An outdoor control cabinet has a bent hood of 2 mm aluminium sheet, and this part closes each end; it is welded to the hood's edge. From the lower rear corner (forward, up) the hood runs through (0, 310), (90, 500), (310, 500) and (470, 0), with 5 mm outside radii. It stands on a 2 mm rubber gasket that should be squeezed by a fifth. The end carries a 22 mm stop button at (250, 400), cable glands M20 at (150, 400) and M12 at (100, 400), and a 120 mm fan at (130, 170) with M4 screws on a 105 mm square. A rain cowl covers the fan, on four rivet nuts for 7 mm holes, 160 × 100 apart. A trim strip needs M4 screws at (31, 292), (361, 292) and (440, 44). Four a year.

The outline and most holes come from what is fitted, so the choices left are sheet, vent and lower edge. I use 2 mm 5052-H32: it matches the hood's thickness, welds well and doesn't rust. One laser cut makes outline, holes and vent together.

In front of the fan I cut eleven slots, 6 mm wide and 10 apart, instead of one round opening. They follow the fan's circle, from 114 mm long in the middle to 55 at top and bottom. That leaves about 6,000 mm² open, while the 4 mm bars keep fingers off the blades and back up a filter under the cowl.

The lower edge ends 1.6 mm above the floor, which squeezes the 2 mm gasket by a fifth. The sheet has no bends or countersinks, so the same piece serves left and right. It is painted once it is welded to its hood.

CAD program (CadQuery, mm):

```python
"""Cabinet side. Each side carries a stop button, two glands and a fan behind a filter and a cowl: supply and air enter on the left; the network enters on the right, and the air leaves.

x points forward, y up from the cabinet's floor; the brief's lower rear corner lies at x = -1190."""

import math
import cadquery as cq


def sin(degrees):
    return math.sin(math.radians(degrees))


def corners(x, y=None):
    y = x if y is None else y
    return [(x, y), (-x, y), (-x, -y), (x, -y)]


CLEARANCE = {3: 3.4, 4: 4.5, 5: 5.5, 6: 6.6, 8: 9, 10: 11, 12: 13.5, 16: 17.5, 20: 22}
SHEET_T = 2
SHEET_BEND = 3
HOOD_LIFT = 1.6
RIVET_NUT_HOLE = 7
TRIM_Z = 292
TRIM_INSET = 16
CABINET = [(-720, 0), (-880, 500), (-1100, 500), (-1190, 310), (-1190, 0)]  # the hood's outside, y from the cabinet's floor


def along(a, b, distance):
    length = math.dist(a, b)
    return a[0] + (b[0] - a[0]) * distance / length, a[1] + (b[1] - a[1]) * distance / length


def heading(a, b):
    return math.degrees(math.atan2(b[1] - a[1], b[0] - a[0]))


def above_floor(profile, height):
    """A hood's profile, from that height over its floor."""
    return [along(profile[0], profile[1], height / sin(heading(*profile[:2]))), *profile[1:-1], along(profile[-1], profile[-2], height / sin(heading(profile[-1], profile[-2])))]


def around(centre, offsets):
    return [(centre[0] + x, centre[1] + y) for x, y in offsets]


STOP_AT, INLET_AT, OUTLET_AT = (-940, 400), (-1040, 400), (-1090, 400)
TRIM_LINE = [(CABINET[-1][0] + TRIM_INSET, TRIM_Z), *((x - TRIM_INSET, z) for x, z in (above_floor(CABINET, height)[0] for height in (TRIM_Z, 30)))]
TRIM_SCREWS = [along(*TRIM_LINE[:2], 15), TRIM_LINE[1], along(TRIM_LINE[2], TRIM_LINE[1], 15)]
FAN_AT = (-1060, 170)
FAN_BORE = 116
FAN_HOLES = corners(52.5)
VENT_W = 6
VENT_PITCH = 10
COWL_SCREWS = corners(80, 50)

side = (
    cq.Workplane("XY")
    .polyline(above_floor(CABINET, HOOD_LIFT))
    .close()
    .extrude(SHEET_T)
    .edges("|Z and (not <Y)")
    .fillet(SHEET_T + SHEET_BEND)
    .faces(">Z")
    .workplane(origin=(0, 0, 0))
    .pushPoints([STOP_AT])
    .hole(22.3)
    .pushPoints([INLET_AT])
    .hole(20.2)
    .pushPoints([OUTLET_AT])
    .hole(12.2)
    .pushPoints(around(FAN_AT, FAN_HOLES) + TRIM_SCREWS)
    .hole(CLEARANCE[4])
    .pushPoints(around(FAN_AT, COWL_SCREWS))
    .hole(RIVET_NUT_HOLE)
)

for rise in range(-5 * VENT_PITCH, 5 * VENT_PITCH + 1, VENT_PITCH):
    length = round(2 * math.sqrt((FAN_BORE / 2 - 1) ** 2 - rise**2))
    side = side.pushPoints([(FAN_AT[0], FAN_AT[1] + rise)]).slot2D(length, VENT_W).cutThruAll()

result = side
```
